- A cantilever that carries a robot's battery shelf behind its tower.
- Datum: the tower's rear face and the middle plane.
- Tower: a 2 mm sheet wall. Two M4 × 8 screws come through it from the front, 8 mm either side of the middle and at one height.
- Shelf: lies on top, from 16 to 80 mm behind the tower. Four M4 screws with nuts below, 8 mm either side of the middle, 20 and 28 mm behind.
- Load: 0.2 kg centred 56 mm behind the tower, three times that in a jolt.
- Pupils also build other things with it, on an 8 mm grid.
- 2,000 pieces a year.

The screws enter the beam's end, so the section needs two screw ports 16 mm apart along its length. An extrusion has them from the start. It is 24 × 8 mm in 6063-T6, with ports of 3.3 mm, which is the tapping size for M4. A slot runs along the underside and a shallow groove along the top.

The beam is 80 mm long and supports the shelf to its rear edge. Two rows of 4.1 mm holes at 8 mm pitch start 4 mm from the end, so the shelf's screws fall on the third and fourth.

The ends are tapped 7 mm deep, but the first cross hole cuts through each thread and leaves about 2 mm, or three turns, to hold. A jolt gives 6 N × 56 mm = 0.34 N m. Over the 4 mm from screws to lower edge that is 84 N, or 42 N a screw, which three turns of M4 carry easily.

The part in CadQuery (millimetres):

```python
"""Battery beam."""

import cadquery as cq

PITCH = 8
HOLE = 4.1
M4 = 4
SLOTTED_W = 24
SLOTTED_T = 8
BATTERY_BEAM_L = 80
SLOT_W, SLOT_DEPTH, GROOVE_W, GROOVE_DEPTH = 3.4, 5.5, 4, 0.5
PORT_D, PORT_TAPPED = 3.3, 7  # screw ports along the slotted beams


def mirrored(points):
    """Half an outline and its image across the second axis."""
    return [*points, *[(-u, v) for u, v in reversed(points)]]


def slotted_section():
    w, t = SLOTTED_W / 2, SLOTTED_T / 2
    return mirrored([(SLOT_W / 2, SLOT_DEPTH - t), (SLOT_W / 2, -t), (w, -t), (w, t), (GROOVE_W / 2, t), (GROOVE_W / 2, t - GROOVE_DEPTH)])


def slotted_holes(length):
    return [(PITCH / 2 + k * PITCH, y) for k in range(length // PITCH) for y in (-PITCH, PITCH)]


length = BATTERY_BEAM_L

part = cq.Workplane("YZ").polyline(slotted_section()).close().extrude(length).edges("|X").fillet(0.2)

for start, depth, d in ((0, length, PORT_D), (0, PORT_TAPPED, M4), (length - PORT_TAPPED, PORT_TAPPED, M4)):
    ports = (
        cq.Workplane("YZ")
        .workplane(offset=start)
        .pushPoints([(-PITCH, 0), (PITCH, 0)])
        .circle(d / 2)
        .extrude(depth)
    )
    part = part.cut(ports)

holes = cq.Workplane("XY").pushPoints(slotted_holes(length)).circle(HOLE / 2).extrude(SLOTTED_T, both=True)

result = part.cut(holes)
```
